This part joins a drone's arm tube to its folding hinge. Datum: the pivot, x outward, z up, arm open.

- Hinge fork 30 wide. Its floor lies at z -8 and ends at x -6.5: it stops the open arm, and its end face stops the folded one.
- Pin 6 mm, in two bushes 8 x 6 long.
- Latch bolt, 6 mm, at x -23, z 11, withdraws 7 mm inboard; it must hold the arm open.
- The arm rises 6° and folds 75° down.
- Carbon tube 30 x 27: axis 6 above the pivot, square to the arm, starting 14 along it. A level 3.1 mm cross hole, 26 along the arm, must set the tube's angle.
- Four 4 mm wires and one 3 mm cable pass into the tube through a 15 mm snap bush for a 17.5 hole.
- Thrust 184 N, 329 along the arm.
- Wet; 240 a year.

Thrust gives 184 N x 0.329 m = 61 N m, which must go into the floor on a short lever. Two ears, up to 6 mm wide, lie on the floor as far as 20 mm inboard of the pivot. Pressure peaks near 44 MPa at their ends, so I mill the part from 7075. Between them 17.8 mm stays free for the cables.

The ears end in hooks under the latch bolt. Their undersides are cut at an angle, so that the folded arm lies flat on the floor's end face.

The tube sits 40 mm deep in a socket with a 3 mm wall. A slit underneath and two M3 pinch screws in a 12 mm lug clamp it without crushing the carbon at one point. Clamping alone could let it turn, so an M3 screw from each side enters the cross hole. A 4 mm wall at the tube's end holds the cable bush. In the wet, carbon corrodes bare aluminium, so the socket is anodised and the tube goes in with jointing compound.

The model, in FreeCAD:

```python
"""Arm socket. Origin on the pivot, x along the arm: 6 degrees above the brief's level x when the arm is open."""

import math
import FreeCAD as App
import Part
from FreeCAD import Vector

DIHEDRAL = 6
FOLD = 75
FORK_W = 30
FLOOR_Z, FLOOR_END = -8, -6.5  # the floor carries the thrust, its end face stops the fold
BUSH_D = 8
BUSH_L = 6
LATCH_X = -23
LATCH_Z = 11
LATCH_D = 6
ARM_D = 30
ARM_RISE = 6
SOCKET_D, SOCKET_END, COLLAR_D, COLLAR_X, SEAT_X = 36, 54, 38, 10, 14
EAR_TOP, EAR_PLAY = 20, 0.1
CABLE_WAY_D, CABLE_WAY_Z = 17.5, 9
EAR_GAP = FORK_W - 2 * (BUSH_L + EAR_PLAY)
LUG_W, LUG_LOW, LUG_X, PINCH_X, PINCH_Z = 12, -20.5, 27, (33, 48), -16.5
LUG_R = 5.2
CROSS_X, SPOT = 26, 0.3
SLIT_W, SLIT_SAW, SLIT_AT = 1.2, 40, (33, -28)


def turn(x, y, angle):
    a = math.radians(angle)
    return x * math.cos(a) - y * math.sin(a), x * math.sin(a) + y * math.cos(a)


def along_x(d, start, end, z):
    return Part.makeCylinder(d / 2, end - start, Vector(start, 0, z), Vector(1, 0, 0))


def along_y(d, start, end, x, z):
    return Part.makeCylinder(d / 2, end - start, Vector(x, start, z), Vector(0, 1, 0))


def round_at(shape, r, *at):
    """Rounds the edges along y that pass through the given (x, z) points."""
    points = [Vector(x, 0, z) for x, z in at]
    edges = [e for e in shape.Edges if any(e.CenterOfMass.distanceToPoint(p) < 0.01 for p in points)]
    return shape.makeFillet(r, edges)


level = lambda x, z: turn(x, z, -DIHEDRAL)  # turns a point given in the fork's level frame into the arm's
ledge = LATCH_Z - LATCH_D / 2 - 0.1
fold, droop = math.radians(FOLD), math.radians(FOLD - DIHEDRAL)
# From its knee to its root each folded ear lies flat on the floor's end face
knee = level((FLOOR_END - FLOOR_Z * math.sin(fold)) / math.cos(fold), FLOOR_Z)
root = (COLLAR_X, (FLOOR_END - COLLAR_X * math.cos(droop)) / math.sin(droop))

# Ears
outline = [root, (COLLAR_X, EAR_TOP), (-12, EAR_TOP), level(LATCH_X + 3.3, 15), level(LATCH_X + 3.3, ledge),
           level(LATCH_X - 2, ledge), level(LATCH_X - 2, 4), level(LATCH_X + 3, FLOOR_Z), knee, root]
ear_y = FORK_W / 2 - EAR_PLAY
ears = Part.Face(Part.makePolygon([Vector(x, -ear_y, z) for x, z in outline])).extrude(Vector(0, 2 * ear_y, 0))
ears = round_at(ears, 3.1, level(LATCH_X + 3.3, ledge), knee)
ears = ears.cut(Part.makeBox(COLLAR_X + 30, EAR_GAP, 60, Vector(-30, -EAR_GAP / 2, -30)))

# Collar, turned to one diameter with the ears
block = Part.makeBox(COLLAR_D, 2 * COLLAR_D, 2 * COLLAR_D, Vector(COLLAR_X, -COLLAR_D, ARM_RISE - COLLAR_D))
turned = Part.makeCylinder(COLLAR_D / 2, SEAT_X + 30, Vector(SEAT_X, 0, ARM_RISE), Vector(-1, 0, 0))
fork = ears.fuse(block).common(turned)

# Socket and pinch lug, with the corners between them rounded
round_y = LUG_W / 2 + LUG_R
drop = math.sqrt((SOCKET_D / 2 + LUG_R) ** 2 - round_y ** 2)
round_z = ARM_RISE - drop
share = SOCKET_D / (SOCKET_D + 2 * LUG_R)
half = math.atan2(drop, round_y) / 2


def at(y, z):
    return Vector(SEAT_X, y, z)


def corner(side):
    """Lug end, middle and socket end of the rounding on one side."""
    return (at(side * LUG_W / 2, round_z),
            at(side * (round_y - LUG_R * math.cos(half)), round_z + LUG_R * math.sin(half)),
            at(side * round_y * share, ARM_RISE - drop * share))


right, left = corner(1), corner(-1)
foot_right, foot_left = at(LUG_W / 2, LUG_LOW), at(-LUG_W / 2, LUG_LOW)
profile = Part.Wire([
    Part.LineSegment(foot_left, foot_right).toShape(),
    Part.LineSegment(foot_right, right[0]).toShape(),
    Part.Arc(*right).toShape(),
    Part.Arc(right[2], at(0, ARM_RISE + SOCKET_D / 2), left[2]).toShape(),
    Part.Arc(left[2], left[1], left[0]).toShape(),
    Part.LineSegment(left[0], foot_left).toShape(),
])
socket = Part.Face(profile).extrude(Vector(SOCKET_END - SEAT_X, 0, 0))

# The lug starts at LUG_X
lug_top = ARM_RISE - COLLAR_D / 2
relief = Part.makeBox(LUG_X - COLLAR_X, 2 * LUG_W, 20, Vector(COLLAR_X, -LUG_W, lug_top - 20))
socket = socket.cut(round_at(relief, 3.2, (LUG_X, lug_top)))

slit_x, slit_top = SLIT_AT[0] - SLIT_SAW / 2, SLIT_AT[1] + SLIT_SAW / 2
slit = Part.makeBox(100, SLIT_W, SLIT_SAW, Vector(slit_x, -SLIT_W / 2, slit_top - SLIT_SAW))
slit = round_at(slit, SLIT_SAW / 2 - 0.01, (slit_x, slit_top))

cuts = [
    along_x(ARM_D, SEAT_X, SOCKET_END, ARM_RISE),
    along_x(CABLE_WAY_D, COLLAR_X, SEAT_X, CABLE_WAY_Z),  # cable way
    Part.makeCone(ARM_D / 2, ARM_D / 2 + 0.5, 0.5, Vector(SOCKET_END - 0.5, 0, ARM_RISE), Vector(1, 0, 0)),
    along_y(BUSH_D, -FORK_W, FORK_W, 0, 0),
    slit,
]
for x in PINCH_X:
    cuts.append(along_y(3.4, -LUG_W, 0, x, PINCH_Z))
    cuts.append(along_y(3, 0, LUG_W, x, PINCH_Z))
cuts.append(along_y(3, -SOCKET_D, SOCKET_D, CROSS_X, ARM_RISE))
cuts.append(along_y(6, -SOCKET_D, SPOT - SOCKET_D / 2, CROSS_X, ARM_RISE))
cuts.append(along_y(6, SOCKET_D / 2 - SPOT, SOCKET_D, CROSS_X, ARM_RISE))

result = fork.fuse(socket)
for tool in cuts:
    result = result.cut(tool)

Part.show(result)
```
